The robot's chest is an air cushion that people lean into during a hug. This is the sheet on the user's side.

Datum: the shoulder axis, and the middle of the chest. A matching inner sheet lies behind it, and the two are sealed together all round; the seam needs at least 12 mm. Both hang from a cloth yoke, 366 mm wide, at the axis. The air space starts 18 mm below and is 415 mm high at its corners. It is 308 mm wide at the top and 500 mm at the bottom. Filled, this side should stand out by 70 to 75 mm.

An inflation valve with an 8 mm stem goes low on one side, out of the way of the user's chest. A hug raises the pressure by up to 2 kPa. The sheet lies under a heating pad at up to 50 C. One a year.

A limp, vinyl-coated cloth, 0.5 mm thick, holds air, seals to its twin by heat, and gives way softly. It is cut flat, with no mould; the air makes the dome.

At 2 kPa the load is small. The dome is about 73 mm deep over a half width of 202 mm, so its radius is about 316 mm, and the pull is 0.002 x 316 = 0.63 N per millimetre of seam. In the cloth that is 1.3 MPa.

The outline follows the air space with a margin of at least 12 mm for the seam. It is 366 mm wide at the top, to match the yoke, and about 530 mm at the bottom, where the cushion spreads over the belly. The total height is 446 mm. The lower edge rises toward the middle, as the air space does, and the corners are rounded to 10 mm so that the seam has no point to peel from.

The valve's 8 mm hole sits near the lower edge, well to one side.

CAD program (build123d, mm):

```python
"""Front outer film."""

import math
from collections import namedtuple
from build123d import *

FILM = 0.5
YOKE_W = 366
FLANGE = 14
Chamber = namedtuple("Chamber", "lean drop length top bottom outer inner")  # half widths at top and bottom; depth of each film
FRONT = Chamber(lean=3, drop=18, length=415, top=154, bottom=250, outer=72, inner=52)
BACK = Chamber(lean=6, drop=18, length=405, top=154, bottom=272, outer=112, inner=58)
VALVE_AT, VALVE_HOLE, EXIT_AT, EXIT_HOLE = (0.7, 0.88), 8, (0.62, 0.9), 9  # shares of width and length


def rod(d, start, end):
    way = Vector(end) - Vector(start)
    return Solid.make_cylinder(d / 2, way.length, Plane(start, z_dir=way))


def plate_outline(corners, radius):
    face = Face(Wire.make_polygon(corners))
    face = face.fillet_2d(radius, face.vertices())
    return face if face.normal_at().Z > 0 else -face


mirrored = lambda half: [*half, *((-x, y) for x, y in half[::-1])]
ACROSS_NET = (-1, -0.76, -0.4, 0, 0.4, 0.76, 1)
DOWN_NET, FLARE = (0, 0.12, 0.3, 0.52, 0.74, 0.92, 1), (0, 0.06, 0.24, 0.48, 0.72, 0.9, 1)
OUTER_BULGE, INNER_BULGE = (0, 0.8, 1.08, 1.12, 1.1, 1.15, 0), (0, 0.3, 1.05, 1.1, 1.1, 1.15, 0)
EAR = 18  # the lower corners hang below the middle
bernstein = lambda t: [math.comb(6, k) * t ** k * (1 - t) ** (6 - k) for k in range(7)]


def pillow_net(c, outer, skin=0):
    """Control points of a chamber's half; with skin, of the film's outside."""
    depth, bulge = (c.outer, OUTER_BULGE) if outer else (c.inner, INNER_BULGE)
    return [[Vector(u * (c.top + (c.bottom - c.top) * f), -c.drop - v * (c.length - EAR * (1 - abs(u) ** 3)), depth * b * (abs(u) < 1)) + Vector(u / 5, (1 - 2 * v) / 3, 1) * skin for u in ACROSS_NET]
            for v, f, b in zip(DOWN_NET, FLARE, bulge)]


def on_pillow(c, outer, u, v):
    """A point on a film's air side and its normal; u and v are shares of width and length."""
    net = pillow_net(c, outer)
    at = lambda u, v: sum((p * (a * b) for row, b in zip(net, bernstein(v)) for p, a in zip(row, bernstein(u))), Vector())
    return at(u, v), (at(u, v + 1e-4) - at(u, v)).cross(at(u + 1e-4, v) - at(u, v)).normalized()


def pillow(c, outer, skin=0):
    dome = Face.make_bezier_surface([[tuple(p) for p in row] for row in pillow_net(c, outer, skin)])
    return Solid(Shell([dome, Face(dome.outer_wire())])).fix()


def film_outline(c):
    low = -c.drop - c.length - FLANGE
    corners = mirrored([(c.bottom * 0.45, low + EAR * 0.7), (c.bottom + FLANGE + 4, low), (YOKE_W / 2, -c.drop - 12), (YOKE_W / 2, 0)])
    return plate_outline(corners, 10)


def film_holes(c, outer):
    """Holes for the valve and for the sensors' wires: diameter, point, normal."""
    return [(VALVE_HOLE, *on_pillow(c, True, *VALVE_AT))] if outer else [(EXIT_HOLE, *on_pillow(c, False, *EXIT_AT))] * (c is BACK)


c = FRONT
outer = True

with BuildPart() as piece:
    extrude(film_outline(c), FILM)
    add(pillow(c, outer, FILM))
    add(pillow(c, outer), mode=Mode.SUBTRACT)
    for d, at, normal in film_holes(c, outer):
        add(rod(d, at - normal * 3, at + normal * 3), mode=Mode.SUBTRACT)

result = piece.part
```
